Four upright posts carry a robot arm's deck above a steel top plate. Each post needs a foot that ties it down.

Put the origin on the top plate at the post's axis, with x pointing outward to the cabinet's end. The post is a steel tube, 30 x 30 x 3 mm, and stands on the foot. The top plate has two M8 threads at x = -38, y = ±16, for screws with 16 mm washers. A thin cabinet wall has its inner face at x = 15. From y = 12 on it curves inward with a 53.5 mm radius, about a centre at x = -38.5, y = 12. At the opposite corners the curve is mirrored, and the same foot must fit there.

When the arm stretches out it lifts one post with up to 700 N. The tube is washed before painting, and the water has to get out. 400 a year.

The wall leaves no room for screws outside the post, so the foot reaches inward and works as a short lever. It is laser-cut from 6 mm S235, which welds readily to the tube.

Taking the post as free to tilt, the moment at the screws is 700 N x 38 mm = 26.6 N·m. Across the two holes 42 mm of width remains, so the stress is 26,600 / (42 x 36 / 6) = 106 MPa. A 4 mm plate would reach 238 MPa, above the steel's 235.

The plate is 60 mm wide and runs from x = -52 to 14, 1 mm short of the tube's outer face and so clear of the wall. Its outer corners are cut back to x = 10. Square ones would hit the curved wall by 2 mm. Cutting both lets one piece serve all four corners. Two 9 mm holes take the screws, and an 8 mm hole under the tube drains it.

The part in CadQuery (millimetres):

```python
"""Post foot."""

import cadquery as cq

CLEAR = {2.5: 2.9, 3: 3.4, 4: 4.5, 5: 5.5, 6: 6.6, 8: 9, 10: 11}
TUBE = 30
FOOT_PLATE_T = 6

FOOT_PLATE_HOLES = [(-38, -16), (-38, 16)]

result = (
    cq.Workplane("XY")
    .polyline([
        (-52, -30),
        (TUBE / 2 - 5, -30),
        (TUBE / 2 - 1, -TUBE / 2),
        (TUBE / 2 - 1, TUBE / 2),
        (TUBE / 2 - 5, 30),
        (-52, 30),
    ])
    .close()
    .extrude(FOOT_PLATE_T)
    .edges("|Z").edges("<Y or >Y").fillet(5)
    .edges("|Z").edges(">X").fillet(3)
    .faces(">Z").workplane(origin=(0, 0, FOOT_PLATE_T))
    .pushPoints(FOOT_PLATE_HOLES)
    .hole(CLEAR[8])
    .faces(">Z").workplane(origin=(0, 0, FOOT_PLATE_T))
    .hole(8)  # drains the post
)
```
